Design the bent shell that joins a robot's level shoulder drive to its hanging arm and swings with it. Origin: where the shoulder axis (x, outward) meets the arm's axis (z, up).

- Fixed drive housing: 38 mm round, ends at x -35. A sideways pull presses your part on it with 600 N, near x -67.
- Clutch: 26 mm round, x -12 to 17; a spanner must reach its nut from outside.
- Metal spine from the clutch: 8 x 30 mm, middle at x -3, down to z -95, M4 threads in its front and rear edges at z -82.
- Steel stop ring, bonded to your part: x -82 to -79, opening 52.2 mm with flats 49.2 mm apart at front and rear. A push on the arm sends 32 N m through it.
- Fixed guard: 86 mm inside, mouth at x -71; keep fingers out.
- Upper arm: top at z -65, bore 51 mm, 32 mm deep.

Your part, with the stop ring on it, enters through an 88 mm hole. 200 a year.

One piece has to fit six neighbours, with undercuts and inner seats, at 200 a year. Resin printing makes it in one and leaves a surface fit for paint.

The body is a 56 mm pipe bent on a 32 mm radius. A 40 mm wide window on its outer curve lets a spanner reach the clutch nut. It opens the pipe just where the 32 N m pass, so the wall is 4 mm; this place is to be load-tested first.

Inside, a 10 mm wide collar runs on the housing with 0.15 mm of play: 600 N over the 38 x 9 mm behind its lead-in is 1.8 MPa. An 84 mm lid fills the guard's mouth with a 1 mm gap, and still passes the 88 mm hole. A flatted boss, 52 mm across, seats the stop ring. Its flats only place the ring: alone they would take at least 140 MPa from the 32 N m, more than resin bears. The epoxy bond on the pipe's end carries it, at 3.7 MPa over 323 mm².

Below, a 50.6 mm spigot, 30 mm long, enters the upper arm. A slot of 8.4 x 30.4 mm in it holds the spine, and two 4.5 mm cross holes take its screws.

The model, in build123d:

```python
"""Shoulder bend."""

from functools import cache
from build123d import *

LEAD = 0.5  # lead-in chamfer
CLEAR = {3: 3.4, 4: 4.5, 5: 5.5, 6: 6.6}  # clearance holes for M3 to M6
DOWN = (Align.CENTER, Align.CENTER, Align.MAX)
ARM_X = 201
BEND_R, BEND_TUBE, ARM_WALL = 32, 28, 2.5
BEND_WALL = 4  # it carries a push on the arm past the window to the stop
BEND_WINDOW = (-16, -17, 40)  # from x, from z, width
BEND_SEAM, BEND_SEAM_Z = (1, 0.5), -34  # its seams, along the top and round it under the window: width, depth
ARM_SEAM_Z, SPIGOT_R, SPIGOT_LEN = -65, 25.3, 30
ARM_SCREW_Z = -82
SHEET = 3  # thickness of the stop ring
SHOULDER_X = 105
SHOULDER_BODY = 38
COLLAR_Z, COLLAR_W, COLLAR_PLAY = 24, 10, 0.15  # a greased running fit on the housing; the play is on the radius
VANE_Z = 14
VANE_R = 42
VANE_SEAT = (52, 44)
VANE_FLATS = 49
GUARD_R = 45
GUARD_WALL = 2
GUARD_GAP = 1
GUARD_LID_Z = 22
CLUTCH_Z = 84
CLUTCH_T = 3
LINING_T = 2
SPINE_T = 8
SPINE_W = 30
SPINE_X = SHOULDER_X + CLUTCH_Z + CLUTCH_T + LINING_T + SPINE_T / 2 - ARM_X
BEND_START = SHOULDER_X + VANE_Z + SHEET - ARM_X


def circles(plane, points, d):
    with BuildSketch(plane) as holes:
        with Locations(*points):
            Circle(d / 2)
    return holes.sketch


def bend_tube(radius, start, end):
    with BuildPart() as tube:
        with BuildLine(Plane.XZ) as path:
            FilletPolyline((start, 0), (0, 0), (0, end), radius=BEND_R)
        with BuildSketch(Plane.YZ.offset(start)):
            Circle(radius)
        sweep(path=path.line)
    return tube.part


def double_d(grown):
    with BuildSketch() as seat:
        Circle(VANE_SEAT[0] / 2 + grown)
        Rectangle(VANE_FLATS + 2 * grown, 2 * VANE_R, mode=Mode.INTERSECT)
    return seat.sketch


@cache
def make_shoulder_bend():
    """A pipe bend, open on its outer curve for the clutch nut. Its spigot carries the upper arm and takes the spine."""
    with BuildPart() as bend:
        add(bend_tube(BEND_TUBE, BEND_START, ARM_SEAM_Z))
        add(bend_tube(BEND_TUBE - BEND_WALL, BEND_START - 1, ARM_SEAM_Z + 4), mode=Mode.SUBTRACT)
        with Locations((0, 0, ARM_SEAM_Z)):
            Cylinder(SPIGOT_R, SPIGOT_LEN, align=DOWN)
        chamfer(bend.edges().group_by(Axis.Z)[0], LEAD)
        with BuildSketch(Plane.XY.offset(ARM_SEAM_Z + 5)):
            Circle(SPIGOT_R - ARM_WALL)
            with Locations((SPINE_X, 0)):
                Rectangle(SPINE_T + 6, 2 * SPIGOT_R, mode=Mode.SUBTRACT)
                Rectangle(SPINE_T + 0.4, SPINE_W + 0.4)
        extrude(amount=-SPIGOT_LEN - 6, mode=Mode.SUBTRACT)
        extrude(circles(Plane.XZ, [(SPINE_X, ARM_SCREW_Z)], CLEAR[4]), 40, both=True, mode=Mode.SUBTRACT)
        x, z, width = BEND_WINDOW
        with BuildSketch(Plane.XZ):
            with Locations((BEND_TUBE, BEND_SEAM_Z)):
                Rectangle(2 * BEND_SEAM[1], BEND_SEAM[0])
        revolve(axis=Axis.Z, mode=Mode.SUBTRACT)
        with BuildSketch(Plane.XZ):
            with BuildLine():
                FilletPolyline((BEND_START, BEND_TUBE), (BEND_TUBE, BEND_TUBE), (BEND_TUBE, BEND_SEAM_Z), radius=BEND_R + BEND_TUBE)
            trace(line_width=2 * BEND_SEAM[1])
        extrude(amount=BEND_SEAM[0] / 2, both=True, mode=Mode.SUBTRACT)
        with BuildPart(mode=Mode.SUBTRACT) as window:
            with Locations((x, 0, z)):
                Box(60, width, 60, align=(Align.MIN, Align.CENTER, Align.MIN))
            fillet(window.edges().filter_by(Axis.X) + window.edges().filter_by(Axis.Z) + window.edges().filter_by(Axis.Y), 3)
        start, bore, wall = SHOULDER_X + COLLAR_Z - ARM_X, SHOULDER_BODY / 2 + COLLAR_PLAY, BEND_TUBE - ARM_WALL / 2
        with BuildSketch():  # under a sideways pull this collar bears on the drive's housing, and spares the clutch
            Polygon((start, wall), (start, bore + 1), (start + 1, bore), (start + COLLAR_W, bore), (start + COLLAR_W + wall - bore, wall), align=None)
        revolve(axis=Axis.X)
        with BuildSketch(Plane.YZ.offset(SHOULDER_X + GUARD_LID_Z - ARM_X)):  # the lid that shuts the guard
            Circle(GUARD_R - GUARD_WALL - GUARD_GAP)
            Circle(wall - LEAD, mode=Mode.SUBTRACT)
        extrude(amount=ARM_WALL)
        with BuildSketch(Plane.YZ.offset(BEND_START)):  # the stop ring's seat
            Circle(wall)
            Circle(VANE_SEAT[1] / 2, mode=Mode.SUBTRACT)
        extrude(amount=SHEET)
        with BuildSketch(Plane.YZ.offset(BEND_START)):
            add(double_d(0))
            Circle(VANE_SEAT[1] / 2, mode=Mode.SUBTRACT)
        extrude(amount=-SHEET)
    return bend.part


result = make_shoulder_bend()
```
